- Holds an optical encoder's fixed parts on the back of a motor. Datum: its seat on the housing, z = 0, the shaft axis, and x toward the sensor.
- Housing: 21 mm pilot bore, at least 2 mm deep; two M3 screws at 21.7 mm radius, 45 and 225 degrees.
- Detector board: underside at z = 3.5, M2 screws at (20, ±9.5), 2 mm dowels at (12.5, ±7). It sets the sensor under the disc's tracks.
- Dust ring: 34.2 to 36.8 mm diameter, rim at z = 2.5; lugs at z = 3.5 with M2 screws at 21.5 mm radius, 135 and 315 degrees.
- Main board: underside at z = 15, M2.5 screws at 21.5 mm radius, 75, 180 and 285 degrees.
- An 8 mm shaft passes through at up to 4500 rpm.
- Free space: 51 mm diameter. Surroundings up to about 90 °C.
- 20,000 wanted each year.

What matters here is where the sensor sits, both in height and in relation to the shaft. The rest is a plate with posts, so I die-cast it in A380 and machine the locating faces. Metal also keeps its shape at 90 °C.

The underside and a 20.97 mm pilot, 1.8 mm high, are turned together. They centre the base with 0.03 mm of play. The plate is 50 mm across and 2.5 mm thick, which puts the dust ring's rim at its height.

The detector board doesn't lie on the cast plate but on four 1 mm pads, faced to one level. Two reamed dowel holes fix its position, so its screws only clamp.

Three cast posts, 12.5 mm high, carry the main board and save separate standoffs. They taper by 2.7 degrees from 6 mm to 4.8 mm, which leaves about 1.2 mm round an M2.5 thread. Their tops are faced in the same setting as the pads. The 9 mm bore clears the shaft by 0.5 mm a side.

The model, in FreeCAD:

```python
"""Encoder base."""

import math
import FreeCAD as App
import Part
from FreeCAD import Vector

STOCK = 0.5
BREAK = 0.3
SLIP = 0.03  # play of a spigot, on its diameter
PITCH = {2: 0.4, 2.5: 0.45, 3: 0.5}
CLEAR = {3: 3.4}
MOUTH, DRILL_POINT = 0.2, 140  # chamfer of the posts' tapped holes, and their drill's angle
DOWEL_D = 2
LIP_BORE = 21
BASE_D, BASE_T, BASE_SPIGOT_H, BASE_BORE, BASE_SCREW_R, BASE_SCREW_ANGLE = 50, 2.5, 1.8, 9, 21.7, 45
POST_D, POST_H, POST_R, POST_ANGLES, POST_THREAD, PAD_D, PAD_H = 6, 12.5, 21.5, (75, 180, 285), 5.5, 5, 1
RING_LUG_R = 21.5
RING_LUG_ANGLE = 135
DETECTOR_SCREW = (20, 9.5)
DETECTOR_DOWEL = (12.5, 7)
DOWN = Vector(0, 0, -1)


def polar(r, angle):
    return Vector(r * math.cos(math.radians(angle)), r * math.sin(math.radians(angle)), 0)


BASE_SCREWS = [polar(BASE_SCREW_R, BASE_SCREW_ANGLE + turn) for turn in (0, 180)]
POSTS = [polar(POST_R, angle) for angle in POST_ANGLES]
RING_SCREWS = [polar(RING_LUG_R, RING_LUG_ANGLE + turn) for turn in (0, 180)]
DETECTOR_SCREWS = [Vector(DETECTOR_SCREW[0], side * DETECTOR_SCREW[1], 0) for side in (1, -1)]
DETECTOR_DOWELS = [Vector(DETECTOR_DOWEL[0], side * DETECTOR_DOWEL[1], 0) for side in (1, -1)]


def tan(degrees):
    return math.tan(math.radians(degrees))


def cone(d, z0, z1, draft):
    """A boss or core of diameter d at z0 that narrows toward z1."""
    height = abs(z1 - z0)
    return Part.makeCone(d / 2, d / 2 - height * tan(draft), height, Vector(0, 0, z0), Vector(0, 0, 1 if z1 > z0 else -1))


def blind_hole(d, depth, drill, deeper):
    """A chamfered hole down from z = 0, finished to d and depth, with its pilot drill's point below."""
    bottom = depth + deeper
    hole = Part.makeCylinder(d / 2, depth, Vector(0, 0, 0), DOWN)
    mouth = Part.makeCone(d / 2 + MOUTH, d / 2, MOUTH, Vector(0, 0, 0), DOWN)
    pilot = Part.makeCylinder(drill / 2, bottom, Vector(0, 0, 0), DOWN)
    point = Part.makeCone(drill / 2, 0, drill / 2 / tan(DRILL_POINT / 2), Vector(0, 0, -bottom), DOWN)
    return hole.multiFuse([mouth, pilot, point]).removeSplitter()


def tapped(size, depth):
    return blind_hole(size, depth, size - PITCH[size], 3 * PITCH[size])


def through_hole(d, top):
    """A hole through the base from the height top."""
    return Part.makeCylinder(d / 2, 2 * top, Vector(0, 0, top), DOWN)


def placed(shape, places, z=0):
    return [shape.translated(place + Vector(0, 0, z)) for place in places]


# casting
bosses = [cone(LIP_BORE + 2.5 * STOCK, -STOCK, -BASE_SPIGOT_H - STOCK, 4)]
bosses += placed(cone(POST_D, BASE_T, BASE_T + POST_H + STOCK, 2.7), POSTS)
bosses += placed(cone(PAD_D, BASE_T, BASE_T + PAD_H, 10), RING_SCREWS)
bosses += placed(cone(PAD_D, BASE_T, BASE_T + PAD_H + STOCK, 10), DETECTOR_SCREWS + DETECTOR_DOWELS)
casting = cone(BASE_D, -STOCK, BASE_T, 3).multiFuse(bosses).removeSplitter()
casting = casting.cut(cone(BASE_BORE - STOCK, BASE_T, -BASE_SPIGOT_H - STOCK, 4.5))

# underside, turned to leave the spigot
spigot = Part.makeCylinder((LIP_BORE - SLIP) / 2, BASE_SPIGOT_H, Vector(0, 0, -BASE_SPIGOT_H))
rim = [e for e in spigot.Edges if abs(e.CenterOfMass.z + BASE_SPIGOT_H) < 1e-4]
spigot = spigot.makeChamfer(BREAK, rim)
waste = Part.makeCylinder(BASE_D / 2 + 1, 2 * BASE_SPIGOT_H, Vector(0, 0, 0), DOWN).cut(spigot)
base = casting.cut(waste)

# post tops
base = base.cut(Part.makeBox(BASE_D, BASE_D, 2 * STOCK, Vector(-BASE_D / 2, -BASE_D / 2, BASE_T + POST_H)))

# the detector's pads are faced
facing = Part.makeCylinder(PAD_D / 2, PAD_H)
for tool in placed(facing, DETECTOR_SCREWS + DETECTOR_DOWELS, BASE_T + PAD_H):
    base = base.cut(tool)

# bore and holes
holes = [through_hole(BASE_BORE, BASE_T)]
holes += placed(through_hole(DOWEL_D, BASE_T + PAD_H), DETECTOR_DOWELS)
holes += placed(tapped(2.5, POST_THREAD), POSTS, BASE_T + POST_H)
holes += placed(through_hole(2, BASE_T + PAD_H), RING_SCREWS + DETECTOR_SCREWS)
holes += placed(through_hole(CLEAR[3], BASE_T), BASE_SCREWS)
for hole in holes:
    base = base.cut(hole)

result = base.removeSplitter()
Part.show(result)
```
